In a laboratory shaker a 15 W motor drives an upright shaft through a round belt. The wheel on the shaft's lower end is to be designed.
- Speed: 3,600 rpm at the motor, 1,800 at the shaft. The motor's pulley has a pitch diameter of 25 mm and stands 45 mm away.
- Belt: 3 mm round, stretched. Its centre runs 7.25 mm below the shaft's shoulder.
- Shaft end: 8 mm in diameter and 7.3 mm long below a 10 mm shoulder, with a flat 3.3 mm from the axis and an M4 thread in its end. A 12 mm washer goes under the screw's head.
- Two disc springs round the shaft, above the shoulder, press down on the wheel with 220 N at a diameter of 10.2 mm.
- Room: 28 mm radius. A cover lies 13.9 mm below the shoulder, and washer and screw head need 3.2 mm of that.
- 5,000 hours of running; 1,500 a year.

Halving the speed sets the pitch diameter: 25 × 3,600 / 1,800 = 50 mm. The torque is small, 15 / 188.5 = 0.08 N m, or 3.2 N at the belt, so aluminium is strong enough. The part is round but for one cross hole and is turned; bore and groove cut in one chucking run true to each other.

The groove is a half round of 3 mm, so half the belt lies below the rim. The rim is 4.5 mm wide, which leaves 0.75 mm of metal on each side of the groove.

A 16 mm hub rises above the rim to the shoulder. Its end face carries the springs, and the 5 mm between rim and face holds an M3 set screw that bears on the shaft's flat and passes on the torque. The hub is thick enough for a 4 mm screw to sit below its surface.

The whole pulley is 9.5 mm high, more than the 7.3 mm shaft end. The washer therefore bears on the pulley, not on the shaft, and clamps it against the shoulder.

The part in FreeCAD (millimetres):

```python
"""Pulley. Its underside is at 0; the shaft's shoulder is at HUB_H."""

import FreeCAD as App
import Part
from FreeCAD import Vector

STUB_D = 8
BELT_D = 3
PULLEY_D = 50
PULLEY_W = 4.5
HUB_D = 16
HUB_H = 9.5
SET_Z = 7

pitch_d = PULLEY_D
bore = STUB_D

pulley = Part.makeCylinder(pitch_d / 2, PULLEY_W)
pulley = pulley.fuse(Part.makeCylinder(HUB_D / 2, HUB_H)).removeSplitter()
pulley = pulley.cut(Part.makeTorus(pitch_d / 2, BELT_D / 2, Vector(0, 0, PULLEY_W / 2)))
pulley = pulley.cut(Part.makeCylinder(bore / 2, HUB_H))
pulley = pulley.cut(Part.makeCylinder(1.5, HUB_D, Vector(0, 0, SET_Z), Vector(0, 1, 0)))

result = pulley.removeSplitter()
Part.show(result)
```
